We supply a 1 L reagent bottle with our hand-operated acid dispenser, which screws onto it and stands on top.

Measured from the rim:
- A flat PTFE flange, 42 mm across, seals on the rim. A GL45 nut (thread 45 x 4 mm) draws it down; the nut's skirt is 54 mm across and reaches 20.5 mm below the rim.
- All that enters the neck fits inside a 25 mm circle. The filling tube can be set from 126 to 235 mm deep.
- The nozzle ends 2 mm above the rim and must clear a vessel 170 mm tall on the same bench.
- The raised pump stands 237 mm above the rim, and the whole may be 500 mm high.

An open cap hangs beside the bottle, so keep the body under 108 mm in diameter. It carries 500 g and a careless 40 N push downward.

Contents are pure nitric and hydrochloric acid or 30% peroxide, at 15 to 40 °C, free of added metals. We need 3,000 a year.

The nozzle and the height limit set the rim between 168 and 263 mm. At 191 mm the nozzle ends 193 mm above the bench and the raised pump reaches 428 mm.

A body of 103.5 mm with a 1.5 mm wall has 7,930 mm² inside, and its raised base takes up about 13 mL, so a litre stands about 128 mm deep, well below the neck. The middle of the floor is 186.5 mm below the rim, within the filling tube's reach; about 11 mL in the ring round it stays below the tube.

I blow mould it in polypropylene, parted through the neck's axis. On a flat base the bottle would rock on the pinched seam that blowing leaves across it, so the middle is raised 3 mm inside a standing ring 8 mm wide. A parison as wide as the 41 mm neck pinches to a 64 mm seam, which lies within the 66 mm raised middle. The ramp round it lets the warm base spring off the mould as the halves part. The wall follows the thread, which leaves a 38 mm bore. The shoulder slopes at about 45° and blends into the body with a 32 mm radius, because a sharp corner would blow thin. The neck is about 27 mm long and clears the nut's skirt. A 40 N push on its 186 mm² section gives 0.2 MPa.

Polypropylene takes nitric acid and peroxide only dilute, and the trace metals it releases are to be tested after leaching. Concentrated ones need a PFA bottle with the same neck.

CAD program (OpenSCAD, mm):

```openscad
// Bottle. It stands on z = 0, and its rim, the brief's datum, is at z = BOTTLE_H.

$fn = 180;

BOTTLE_D = 103.5;
BOTTLE_H = 191;
BOTTLE_WALL = 1.5;
SHOULDER_Z = 131;
NECK_Z = 163;
NECK_D = 41;
GL_D = 45;
GL_LENGTH = 13;
GL_RIM = 3;
BASE_RISE = 3;
BASE_D = 66;
RING_BORE = 78.5;

eps = 0.01;
ARC_STEPS = 16;

// The arc of a radius that rounds corner p between its neighbours a and b.
function fillet(a, p, b, radius) =
    let (
        u = (a - p) / norm(a - p),
        v = (b - p) / norm(b - p),
        half = acos(u * v) / 2,
        centre = p + (u + v) / norm(u + v) * radius / sin(half),
        first = p + u * radius / tan(half) - centre,
        start = atan2(first[1], first[0]),
        sweep = -sign(cross(u, v)) * (180 - 2 * half)
    )
    [for (i = [0 : ARC_STEPS])
        let (angle = start + sweep * i / ARC_STEPS)
        centre + radius * [cos(angle), sin(angle)]];

// Half section of the bottle's outside, or of its inside at that wall.
module bottle_form(inset = 0, top = BOTTLE_H) {
    r = BOTTLE_D / 2 - inset;
    neck = NECK_D / 2 - inset;
    lean = 0.4 * inset;

    // the pinched seam lies on the raised middle, clear of the bench
    base = [0, inset + BASE_RISE];
    ramp = [BASE_D / 2 + lean / 2, inset + BASE_RISE];
    ring = [RING_BORE / 2 + lean / 2, inset];
    heel = [r, inset];
    shoulder = [r, SHOULDER_Z - lean];
    throat = [neck, NECK_Z - lean];
    mouth = [neck, top];

    // the even blown wall follows the round thread and leaves a wide bore
    low = BOTTLE_H - GL_LENGTH + lean;
    high = BOTTLE_H - GL_RIM - lean;
    thread = GL_D / 2 - inset;

    polygon(concat(
        [base, ramp, ring],
        fillet(ring, heel, shoulder, 4.5 - inset),
        fillet(heel, shoulder, throat, 32 - inset),
        fillet(shoulder, throat, mouth, 3 + inset),
        [
            [neck, low - 1.5],
            [thread, low],
            [thread, high],
            [neck, high + 1.5],
            mouth,
            [0, top]
        ]
    ));
}

rotate_extrude()
    difference() {
        bottle_form();
        bottle_form(BOTTLE_WALL, BOTTLE_H + eps);
    }
```
